A slide on a take-out robot drags a cable chain that runs beside it, and this arm links the two. Take x from the robot arm's axis and y from the middle of this piece. The slide's flat top ends at x = -113 on one slide and -125 on the other, and offers M5 threads at x = -92 and -68. The chain's end bracket sits on top at x = -230, with M4 screws at y = ±8. At one end of the travel a motor, 60 mm square, stands between x = -192 and -132 with its face at y = 11, and an overrun brings it 10 mm closer. Chain and cables load the end with about 20 N. Each robot has two, so 600 a year.

The motor shapes this piece. After an overrun its face stands at y = 1, so a plain 30 mm bar, reaching y = 15, would hit it. I cut the bar back to y = 0 from x = -205 to -119, which leaves 13 mm beside the motor at both ends of the notch and 1 mm in front of it at the worst moment.

The remaining neck is 15 mm wide and 12 thick. With 20 N at 111 mm it sees 2,220 / 360 = 6 MPa, so strength is no issue, and the thickness gives the M4 chain threads a good hold. Aluminium keeps the moving slide light.

It is milled from 12 mm plate, with 8 mm radii in the notch's corners for an ordinary cutter. Two clearance holes take the M5 screws, 24 mm apart.

CAD program (CadQuery, mm):

```python
"""Chain arm."""

import cadquery as cq

CLEAR = {3: 3.4, 4: 4.5, 5: 5.5, 6: 6.6, 8: 9, 10: 11, 12: 13.5}
SLIDE_CORNER = 8
CHAIN_ARM_X, CHAIN_ARM_W, CHAIN_ARM_T, CHAIN_ARM_SCREWS, CHAIN_ARM_NOTCH = (-257, -58), 30, 12, (-92, -68), (-205, -119)
CHAIN_LANE_X = -230
NARROW = dict(holes=[(20, 0), (36, 0)])

CHAIN_END_MIDDLE = sum(a for a, _ in NARROW["holes"]) / 2

# clears the traverse motor
notch = (
    cq.Workplane("XY")
    .center(sum(CHAIN_ARM_NOTCH) / 2, CHAIN_ARM_W / 2)
    .rect(CHAIN_ARM_NOTCH[1] - CHAIN_ARM_NOTCH[0], CHAIN_ARM_W)
    .extrude(CHAIN_ARM_T)
    .edges("|Z")
    .fillet(SLIDE_CORNER)
)

bar = (
    cq.Workplane("XY")
    .center(sum(CHAIN_ARM_X) / 2, 0)
    .rect(CHAIN_ARM_X[1] - CHAIN_ARM_X[0], CHAIN_ARM_W)
    .extrude(CHAIN_ARM_T)
    .cut(notch)
    .faces(">Z")
    .workplane(origin=(0, 0, CHAIN_ARM_T))
    .pushPoints([(x, 0) for x in CHAIN_ARM_SCREWS])
    .hole(CLEAR[5])
    .faces(">Z")
    .workplane(origin=(0, 0, CHAIN_ARM_T))
    .pushPoints([(CHAIN_LANE_X, a - CHAIN_END_MIDDLE) for a, _ in NARROW["holes"]])
    .hole(4)
)

result = bar
```
